Three screw heads at the bottom of a round recess need covering, on both sides of a pool robot: 40,000 covers a year.

Heights are from the ledge that the cover sits on. The recess is 20 mm in radius above the ledge and 18 mm below it, with its floor 6 mm down. Three catches stand out from its wall to a radius of 17.5, each 30 degrees wide and evenly spaced. Their undersides are 4 mm below the ledge. The screw heads rise to 3.6 mm below the ledge and reach out to a radius of 15.8.

The outer face of the surrounding part is 2 mm above the ledge, and the cover should end about level with it. It sees chlorinated water, sun and the odd knock, but carries nothing. It should push in by hand and stay in.

This is a disc with a skirt that snaps behind the catches. PP suits it, because it bends often without cracking and does not mind chlorine. Sun makes plain PP brittle, so the grade must be UV-stabilised.

The disc has a radius of 19.5 mm, so 0.5 mm is left round it in the recess, and it is slightly crowned to 2.3 mm. The skirt has an outer radius of 17.4 and is about 1.2 mm thick, just outside the screw heads. It reaches 5.7 mm down and stops 0.3 mm short of the floor.

Its bead stands out 0.5 mm, to radius 17.9, which hooks 0.4 mm behind each catch. Going in, the skirt gives by 0.4 / 17.5 = 2.3 %, easy for PP. The bead's upper edge lies 4.1 mm down, 0.1 below the catches, so the disc can seat first. Below the bead a slope leads it in.

The bead runs all the way round, so the cap fits at any angle. Two slides in the mould form it.

CAD program (FreeCAD, mm):

```python
"""Shoulder cap."""

import FreeCAD as App
import Part
from FreeCAD import Vector

SHOULDER_CAP = (19.5, 17.4)


def profile(*points):
    """A section of (radius, z) corners, to revolve about Z."""
    corners = [Vector(x, 0, z) for x, z in points]
    return Part.Face(Part.makePolygon(corners + corners[:1]))


def snap_cap(r, skirt_r):
    """A round cap whose skirt has a bead; its rim bears on z = 0."""
    section = profile((0, 0.5), (skirt_r - 1.3, 0.2), (skirt_r - 1.2, -5.7), (skirt_r - 0.1, -5.7), (skirt_r + 0.5, -4.8), (skirt_r + 0.5, -4.1), (skirt_r, -4.1), (skirt_r, 0), (r, 0), (r, 1.2), (r - 0.8, 2), (0, 2.3))
    return section.revolve(Vector(0, 0, 0), Vector(0, 0, 1), 360)


result = snap_cap(*SHOULDER_CAP)
Part.show(result)
```
